A drone's cargo latch hangs below its belly plate. The part between them holds the latch at its height and spreads the load into a plate only 2.5 mm thick.

Datum: centre of the plate's underside; x across, y lengthwise.

- The latch's flat top is 20 mm under the plate. Its two M5 bolts pass up at x = ±13, y = 0, into nuts on the plate.
- Two M4 bolts come down through the plate at x = ±40, y = 0.
- Longitudinal members close the space at x = ±55; the part may butt against them.
- Cable grommets, 13 mm across, sit in the plate at y = ±24, x = 0.
- The cargo pulls down with 133 N at rest and 270 N in a full-power climb.
- All bolts are tightened fully and must stay tight under vibration.
- Salt air; 40 a year.

270 N on two bolts would dish a 2.5 mm plate, so the part has to act as a short beam as well as a spacer. A sawn piece of 30 x 20 x 1.5 mm box in 6061, anodised, does both.

Its 20 mm height sets the latch's level. The 30 mm width leaves 2.5 mm to each cable grommet, and the 110 mm length fills the space between the side members.

As a beam between the M4 bolts it carries 135 N at each latch bolt, 27 mm from its support: 3.6 N m. With the holes taken off, that is about 5 MPa.

Tight bolts would still crush a hollow section. The upper wall therefore has 8.1 mm holes at all four places, through which spacer sleeves reach the lower wall. There the holes are 4.5 mm for M4 and 5.5 mm for M5, so the sleeves can't fall through.

The model, in build123d:

```python
"""Latch rail. Origin in the middle of the box, 10 mm below the plate's underside; x across, y lengthwise, z up."""

from build123d import *

CLEAR = {3: 3.4, 4: 4.5, 5: 5.5, 6: 6.6}
RAIL = (30, 20)
RAIL_WALL = 1.5
RAIL_X = 70
CROSS_BOLT_X = 40
CROSS_L = 2 * RAIL_X - RAIL[0]
HANGER_BOLT_X = 13
CRUSH_HOLE = 8.1


def rail_section():
    with BuildSketch() as section:
        Rectangle(*RAIL)
        Rectangle(RAIL[0] - 2 * RAIL_WALL, RAIL[1] - 2 * RAIL_WALL, mode=Mode.SUBTRACT)
    return section.sketch


with BuildPart() as rail:
    extrude(Plane.YZ * rail_section(), CROSS_L / 2, both=True)
    for x, d in ((CROSS_BOLT_X, 4), (HANGER_BOLT_X, 5)):
        with Locations((-x, 0, RAIL[1] / 2), (x, 0, RAIL[1] / 2)):
            CounterBoreHole(CLEAR[d] / 2, CRUSH_HOLE / 2, RAIL_WALL)

result = rail.part
```
